Two welded rods steer a robot's forearm and wrist. We want one eye that fits all four rod ends.

From the pin's axis: the rod's tube ends 72 mm away. One rod is 80 × 60 × 4 tube, with its 60 mm side along the pin; the other is 40 × 40 × 3. In each eye sit two taper roller bearings, 40 × 68 × 19, back to back, with the backs of their inner rings 42 mm apart. Outside each runs a lip seal, 68 across and 8 wide. One eye works between two cheeks 66.5 mm apart.

The drive's peak torque puts 54 kN along the rod, pulling and pushing, and the load reverses at every lift, eight times a minute. The two bearings must be in line within 0.03 mm after welding. Abrasive dust outside. 1,200 eyes a year.

The bearings set the width. With inner-ring backs 42 mm apart and each bearing 19 mm wide, a 4 mm rib is left between the outer rings. Each side then needs 19 mm for the bearing, 8 mm for the seal and 1 mm between them, which makes 60 mm and leaves 3 mm to each cheek.

The ring's outside radius is 50 mm, so 16 mm of steel surrounds the 68 mm seats. At 54 kN the section through the bore sees 54,000 / 1,950 = 28 MPa. The rib's bore is 60 mm, a shoulder for both outer rings.

Towards the rod the eye narrows from 100 mm to an end 88 mm wide, 72 mm from the axis. Its corners are rounded to 3 mm, so 82 mm of that end is flat. This leaves a flat ledge of only 1 mm at each end of the larger tube's 80 mm width, and none along its two 80 mm sides, because tube and eye are both 60 mm thick. A fillet weld has no seat there, so the larger tube's end must be bevelled all round and butt-welded through its 4 mm wall. S355 welds well, and the eye is milled from a block, half from each side. The seats are bored once it is on its rod, because welding would pull them out of line.

The model, in FreeCAD:

```python
"""Rod eye."""

import math
import FreeCAD as App
import Part
from FreeCAD import Vector

LEAD_IN = 1
CUP_FIT = 0.04
NEAR = Vector(0, -1, 0)
EYE_R, EYE_WIDTH, EYE_STUB, EYE_STUB_WIDTH, EYE_RIB, EYE_RIB_BORE = 50, 60, 72, 88, 4, 60
EYE_BEARING_OD = 68  # 32008


def tangent(a, b):
    """The ends of the line that runs anticlockwise from circle a to circle b, each (x, z, r)."""
    way = math.atan2(b[1] - a[1], b[0] - a[0]) - math.acos((a[2] - b[2]) / math.dist(a[:2], b[:2]))
    return [Vector(c[0] + c[2] * math.cos(way), 0, c[1] + c[2] * math.sin(way)) for c in (a, b)]


def belt(circles):
    """The face inside a belt laid anticlockwise round the circles."""
    lines, edges = [tangent(a, b) for a, b in zip(circles, circles[1:] + circles[:1])], []
    for before, line, (x, z, r) in zip(lines[-1:] + lines, lines, circles):
        start, end = [math.atan2(p.z - z, p.x - x) for p in (before[1], line[0])]
        middle = start + (end - start) % (2 * math.pi) / 2
        crown = Vector(x + r * math.cos(middle), 0, z + r * math.sin(middle))
        edges.append(Part.Arc(before[1], crown, line[0]).toShape())
        edges.append(Part.LineSegment(*line).toShape())
    return Part.Face(Part.Wire(edges))


def slab(face, y0, y1):
    """Extrudes an outline in x and z from y0 to y1."""
    return face.translated(Vector(0, y0, 0)).extrude(Vector(0, y1 - y0, 0))


def bored(at, out, d, depth):
    """The tool for a bore with a lead-in: its mouth, and the way out of the metal."""
    r, lead = d / 2, LEAD_IN / 2
    mouth = Part.makeCone(r + lead, r, lead, at, -out)
    return mouth.fuse(Part.makeCylinder(r, depth - lead, at - out * lead, -out))


def eye_bores():
    """The seats of a pair of bearings and their seals: near side, far side, and the rib between."""
    wide = EYE_WIDTH / 2
    seats = [bored(Vector(0, side * wide, 0), Vector(0, side, 0), EYE_BEARING_OD - CUP_FIT, wide - EYE_RIB / 2) for side in (-1, 1)]
    return [*seats, bored(Vector(0, -EYE_RIB / 2, 0), NEAR, EYE_RIB_BORE, EYE_RIB)]


def rod_eye_outline():
    return belt([(0, 0, EYE_R), (EYE_STUB_WIDTH / 2 - 3, EYE_STUB - 3, 3), (3 - EYE_STUB_WIDTH / 2, EYE_STUB - 3, 3)])


eye = slab(rod_eye_outline(), -EYE_WIDTH / 2, EYE_WIDTH / 2)
for bore in eye_bores():
    eye = eye.cut(bore)

result = eye.removeSplitter()
Part.show(result)
```
